Floor of a servo's gear room; it locates motor, gear pins and output. Datum: gear-room floor z = 0, plan centre, +x to the output.

- Case below: oval rebate 17.6 wide, end centres x = ±9.5, 2.2 deep. The cover above grips the ends at 17.32.
- Motor, x = -9.4: face at z = -2.2, pilot 5 x 1, M1.6 screws at y = ±5.5, pinion 3.8 across up to z = 1.7.
- Gear 1: 14.2 across, x = -1, z = 0.4 to 1.6; enters sideways.
- Pin bushes, body 4 x 1.3: x = -1 at z = 0, and x = -9.4 at z = 4.7; up to 90 N.
- Gear 2 turns round the second bush's support: bore 7.6, down to z = 2.2.
- Output, x = 9.5: bearing bore 6, z = 2.4 to 4.9, up to 310 N. A 3 mm sensor shaft passes through; sensor bush 5 x 1, screws 1.7 at y = ±6.3.
- O-ring round the edge, z = 0 to 0.52. Four crush ribs in the cover, x = ±4.6, reach down to z = 0.47 and hold the part down by its long sides. Grease. 20,000 yearly.

The motor, the feet of the gear pins and the output's lower bearing sit on one moulding of PA6-GF30: a 2.2 mm plate with a 1.3 mm rim. The rim rises to 3 mm at the ends, where the cover grips it, and drops to 0.52 mm along the sides, so gear 1 can slide in. There the cover's ribs are crushed by 0.05 mm and hold the plate down in its rebate.

The second pin stands right above the motor's pinion, so a hood 7 mm across bridges it, 0.3 mm inside gear 2's bore. Its roof is 2.75 mm thick and takes the bush in a hole 1.4 mm deep. The hood is open toward gear 1 and down through the plate, so the mould's core forms it without a slide. The motor's seat tapers by 0.04 mm a side and closes on the pilot without play.

The output bearing slips over a hollow post with a 5.99 mm journal. A flat on the post clears gear 1. At the foot, 310 N x 3.65 mm bends it; counted as a plain 6.3 mm tube, that is 50 MPa. A short rib ties it to the sensor's screw bosses.

The part in CadQuery (millimetres):

```python
"""Gear deck."""

import cadquery as cq

CASE_L = 39
CASE_W = 20
WALL = 1.2
DRAFT = 0.5
LEAD_IN = 0.3
END_X = (CASE_L - CASE_W) / 2  # the centres of the deck's round ends
ROOM_W, SEAT_PLAY = CASE_W - 2 * WALL, 0.2  # the case's rebate, and the deck's play in it
NEST_W = ROOM_W - SEAT_PLAY
PILOT_D = 1.35
SEAL_GLAND = 0.52
OUTPUT_X = 9.5
CENTRE_X, MOTOR_X = -1, -9.4
EDGE_R = 0.2
DECK_T, RIM_H, RIM_T = 2.2, 3, 1.3
RIM_OPENING = 16.8  # the long sides are low where gear 1 slides in
HOOD_D, HOOD_ROOF, HOOD_TOP, HOOD_WINDOW = 7, 1.95, 4.7, 1
MOTOR_SEAT_TAPER = 0.04  # a side: the seat is open toward gear 1, so it closes on the motor's pilot without play
POST_D, POST_SHOULDER_D, POST_BORE, POST_FLAT = 7.4, 6.9, 3.2, 3.15  # the flat clears gear 1
POT_BOSS_D, POT_BOSS_H = 3.6, 2.1
PIN_SEAT = 1.4
BUSH_D = 4
BUSH_PRESS = 0.04
BEARING_BORE = 6
BEARING_W = 2.5
JOURNAL_D = BEARING_BORE - 0.01  # the bearing slips over the post, whose mould is fitted to it
LOWER_BEARING_Z = 2.4
MOTOR_PILOT_D = 5
MOTOR_SCREW_D = 1.6
MOTOR_SCREW_Y = 5.5
POT_BUSH_D = 5
POT_BUSH_H = 1
POT_SCREW_Y = 6.3


def half_section(*points):
    """A polygon of (radius, height) to revolve about Z."""
    return cq.Workplane("XZ").polyline(points).close()


def oval(width, z=0):
    """An outline of that width inside the case, round at both ends."""
    return cq.Workplane("XY", origin=(0, 0, z)).slot2D(2 * END_X + width, width)


def cone(r_bottom, r_top, height, x, y=0, z=0):
    """An upright cone that stands on (x, y, z)."""
    return cq.Workplane(obj=cq.Solid.makeCone(r_bottom, r_top, height, cq.Vector(x, y, z)))


def room_beyond(x, z):
    """The room on the +x side of a drafted flat through (x, 0, z)."""
    flat = cq.Plane(origin=(x, 0, z), xDir=(0, 1, 0), normal=(1, 0, -0.01))
    return cq.Workplane(flat).rect(2 * CASE_W, 2 * CASE_W).extrude(CASE_W)


def bush_seat(depth):
    """The hole for a pin bush, from its mouth at z = 0 downward."""
    r = (BUSH_D - BUSH_PRESS) / 2
    return half_section((0, 0), (r + EDGE_R, 0), (r, -EDGE_R), (r, -depth), (0, -depth)).revolve()


def hood_window():
    """The room under the hood, open toward gear 1 and through the deck."""
    height = DECK_T + HOOD_ROOF
    return (
        cone(HOOD_D / 2 + 0.15, HOOD_D / 2 + 0.05, height, MOTOR_X, z=-DECK_T)
        .intersect(room_beyond(MOTOR_X + HOOD_WINDOW, 0))
        .union(cone(MOTOR_PILOT_D / 2, MOTOR_PILOT_D / 2 - MOTOR_SEAT_TAPER, height, MOTOR_X, z=-DECK_T))
    )


def post_bore():
    """The way of the potentiometer's bush and shaft through the deck."""
    seat_r, seat_top, top = POT_BUSH_D / 2 + 0.03, POT_BUSH_H + 0.1 - DECK_T, LOWER_BEARING_Z + BEARING_W
    return half_section(
        (0, -DECK_T), (seat_r + LEAD_IN, -DECK_T), (seat_r, LEAD_IN - DECK_T), (seat_r, seat_top),
        (POST_BORE / 2 + 0.07, seat_top), (POST_BORE / 2, top), (0, top),
    ).revolve()


post_r, post_top = JOURNAL_D / 2, LOWER_BEARING_Z + BEARING_W
post = (
    half_section(
        (0, 0), (POST_D / 2 + 0.05, 0), (POST_D / 2, LOWER_BEARING_Z - LEAD_IN),
        (POST_SHOULDER_D / 2, LOWER_BEARING_Z), (post_r, LOWER_BEARING_Z),
        (post_r, post_top - LEAD_IN), (post_r - LEAD_IN, post_top), (0, post_top),
    )
    .revolve()
    .intersect(room_beyond(-POST_FLAT, LOWER_BEARING_Z))
    .union(cq.Workplane("XY").rect(WALL, 2 * POT_SCREW_Y).extrude(POT_BOSS_H - LEAD_IN, taper=DRAFT))
)

# The plate, round whose edge the seal is stretched, and at each end the rim that the cover grips
deck = (
    oval(NEST_W, -DECK_T).extrude(DECK_T + SEAL_GLAND)
    .union(oval(NEST_W, SEAL_GLAND).extrude(RIM_H - SEAL_GLAND, taper=DRAFT))
    .faces("<Z").edges().chamfer(EDGE_R)
    .faces(">Z").edges().chamfer(LEAD_IN)
    .cut(oval(NEST_W - 2 * RIM_T).extrude(RIM_H, taper=-DRAFT))
    .cut(cq.Workplane("XY", origin=(0, 0, SEAL_GLAND)).rect(RIM_OPENING, CASE_W).extrude(RIM_H))
)

# Hood over the motor pinion, which carries the end pin
motor_screws = [(MOTOR_X, side * MOTOR_SCREW_Y) for side in (-1, 1)]
deck = (
    deck.union(cone(HOOD_D / 2, HOOD_D / 2 - 0.05, HOOD_TOP, MOTOR_X))
    .cut(hood_window())
    .cut(cq.Workplane("XY").pushPoints(motor_screws).circle(MOTOR_SCREW_D / 2 + 0.1).extrude(-DECK_T))
)

# Seats of the two bushes
for seat_at in ((CENTRE_X, 0, 0), (MOTOR_X, 0, HOOD_TOP)):
    deck = deck.cut(bush_seat(PIN_SEAT).translate(seat_at))

# Post for the lower bearing, ribbed to the potentiometer's bosses
deck = deck.union(post.translate((OUTPUT_X, 0, 0))).cut(post_bore().translate((OUTPUT_X, 0, 0)))
pot_screws = [(OUTPUT_X, side * POT_SCREW_Y) for side in (-1, 1)]
for x, y in pot_screws:
    deck = deck.union(cone(POT_BOSS_D / 2, POT_BOSS_D / 2 - 0.05, POT_BOSS_H, x, y))
deck = deck.cut(
    cq.Workplane("XY", origin=(0, 0, -DECK_T)).pushPoints(pot_screws).circle(PILOT_D / 2).extrude(POT_BOSS_H + DECK_T)
)

result = deck
```
